This part takes the turn from a ring gear in a pool robot's front wheel to the brush, through the robot's side plate. Datum: the plane z = 0 on the brush axis, with z pointing outward to the wheel.

- The ring has 100 internal teeth, module 1.5, 20°, from z = 1 to 9, with its axis 57.75 mm away. The brush must turn about 4.3 times as fast.
- The side plate's boss ends at z = -0.3. Its bore is 16.45 mm at the mouth and narrows by 0.5° a side over 37 mm.
- The brush has a hexagon socket from z = -40, where it is 12.25 mm across flats, to a seat at -55.5, where it is 11.9 mm. In the seat is a pilot hole for a 3.5 mm tapping screw, reached only from the wheel's side.
- 96 rpm at about 0.2 N m; 1.7 N m if the brush jams.
- Sandy, chlorinated water, no grease.
- Yearly need: 40,000.

A ratio of 4.3 in a 100-tooth ring gives 23 teeth, and half of 1.5 × 77 is the 57.75 mm asked for. Gear, journal and drive come as one acetal moulding, which runs in the plate's bore without grease.

The teeth are 8 mm wide, of which 7 engage. A jammed brush puts 1.7 N m / 17.25 mm = 100 N on one of them, about 30 MPa, which acetal takes in a stall.

The journal starts at 16 mm and narrows by the same 0.5° as its bore, so the play stays 0.45 mm along the whole length and sand can pass. It ends in a hexagon 16 mm long, from 12 to 11.7 across flats.

All of it is hollow from the wheel's side. That keeps the walls between 2 and 3 mm and lets a screw and its driver in. The screw's head bears on a 2.5 mm floor at the end of the hexagon and draws it onto the brush's seat.

CAD program (CadQuery, mm):

```python
"""Brush gear."""

import math
import cadquery as cq

WALL = 2.5
CLEAR = {4.2: 4.6, 3.5: 3.9, 2.9: 3.3}
MODULE, BACKLASH, FACE = 1.5, 0.25, 8
BRUSH_TEETH = 23
BRUSH_GEAR_X = 188.5
JOURNAL_D, HEX_AF, HEX_FROM, HEX_TO = 16, 12, 149, 133


def lean(length, draft):
    return length * math.tan(math.radians(draft))


def polar(radius, angle):
    return radius * math.cos(math.radians(angle)), radius * math.sin(math.radians(angle))


def turned(profile):
    """A section of (radius, height) points revolved about z."""
    return cq.Workplane("XZ").polyline(profile).close().revolve(360, (0, 0), (0, 1))


def teeth(count):
    """Involute outline with a tooth on +x."""
    pitch, pressure = MODULE * count / 2, math.radians(20)
    base = pitch * math.cos(pressure)
    root, tip = pitch - 1.25 * MODULE, pitch + MODULE
    thick = math.pi * MODULE / 2 - BACKLASH / 2

    def roll(r):
        a = math.acos(min(base / r, 1))
        return math.tan(a) - a

    def half(r):
        return math.degrees(thick / 2 / pitch + roll(pitch) - roll(r))

    start = max(root, base)
    middle = (start + tip) / 2
    outline = cq.Workplane("XY").moveTo(*polar(start, -half(start)))
    for k in range(count):
        at = 360 * k / count
        outline = (
            outline.threePointArc(polar(middle, at - half(middle)), polar(tip, at - half(tip)))
            .lineTo(*polar(tip, at + half(tip)))
            .threePointArc(polar(middle, at + half(middle)), polar(start, at + half(start)))
        )
        if root < base:
            outline = outline.lineTo(*polar(root, at + half(start) + 0.6)).lineTo(
                *polar(root, at + 360 / count - half(start) - 0.6)
            )
        if k < count - 1:
            outline = outline.lineTo(*polar(start, at + 360 / count - half(start)))
    return outline.close()


def corners(across):
    """Diameter over the corners of a hexagon, from its width across flats."""
    return 2 * across / math.sqrt(3)


shoulder, end = HEX_FROM - BRUSH_GEAR_X, HEX_TO - BRUSH_GEAR_X

journal = turned([
    (0, 0),
    (JOURNAL_D / 2, 0),
    (JOURNAL_D / 2 - lean(-shoulder, 0.5), shoulder),
    (0, shoulder),
])

hexagon = (
    cq.Workplane("XY", origin=(0, 0, shoulder))
    .polygon(6, corners(HEX_AF))
    .workplane(offset=end - shoulder)
    .polygon(6, corners(HEX_AF - 0.3))
    .loft(ruled=True)
)

bore = turned([
    (0, FACE),
    (12.6, FACE),
    (12.5, WALL),
    (5.3, WALL),
    (4.85, shoulder + WALL),
    (4, shoulder),
    (3.8, end + WALL),
    (CLEAR[3.5] / 2, end + WALL),
    (CLEAR[3.5] / 2, end),
    (0, end),
])

result = teeth(BRUSH_TEETH).extrude(FACE).union(journal).union(hexagon).cut(bore)
```
